Halfway up a drone's frame, horizontal rails join the posts, and two petrol tanks stand on the side rails. This plate joins a rail to its post from outside, at two places on the sides and two on the ends. The datum is the post's outer edge (x = 0, toward the rail) and the rail's centre line (y = 0, upward).

Requirements:
- Post and rail are 16 mm square tubes with 1.5 mm walls, flush outside. The post has 3.1 mm holes at (8, 14) and (8, -14), the rail at (27, 0) and (43, 0).
- On the sides, a tank stands on the rail and sticks out through the frame. It fills the space above y = 8 from x = 16 onward, but for its own 12 mm corner radius.
- Below the rail there is free room.
- On one plate, the hole at (8, 14) takes the M3 bolt of a tail stay.
- Load in a hard landing: 25 N down on the rail.
- Petrol may drip on it; hands touch it.
- Number needed: 20 a year.

The tank decides the outline. Above the rail the plate may cover only the post, so it has an inner corner at (16, 8), with a radius of 1.5 mm that the tank's rounder corner clears, and stops at y = 20. Stiffness has to come from below, where a slope runs from the post at y = -24 out to the rail's arm, which ends at x = 50.

The load is light: 25 N at the rail's rivets, 27 mm from the post's, gives 0.7 N m. Shared by two post rivets 28 mm apart, that is 24 N each. Each also carries half of the 25 N itself, at right angles to that, which makes 27 N. The plate mainly keeps the joint square.

I use 1.5 mm 6061-T6, which petrol doesn't attack, cut by laser and tumbled so the edges don't cut hands. Blind 3 mm rivets hold it, two in each tube. The 3.1 mm holes pass an M3 bolt as well, so the plate at the stay needs no variant.

The part in CadQuery (millimetres):

```python
"""Middle gusset."""

import cadquery as cq

BOTH = (1, -1)
TUBE = 16
SHEET, RIVET_HOLE = 1.5, 3.1
CROSS_RIVETS = (27, 43, 59)  # from the frame's corner
MID_RIVET = 14

ON_MID_POST = [(TUBE / 2, s * MID_RIVET) for s in BOTH]
ON_MID_RAIL = [(a, 0) for a in CROSS_RIVETS[:2]]

corners = [(0, -24), (16, -24), (50, -8), (50, 8), (16, 8), (16, 20), (0, 20)]
rivets = ON_MID_POST + ON_MID_RAIL

piece = cq.Workplane("XY").polyline(corners).close().extrude(SHEET).edges("|Z").fillet(1.5)
drill = cq.Workplane("XY").pushPoints(rivets).circle(RIVET_HOLE / 2).extrude(SHEET)

result = piece.cut(drill)
```
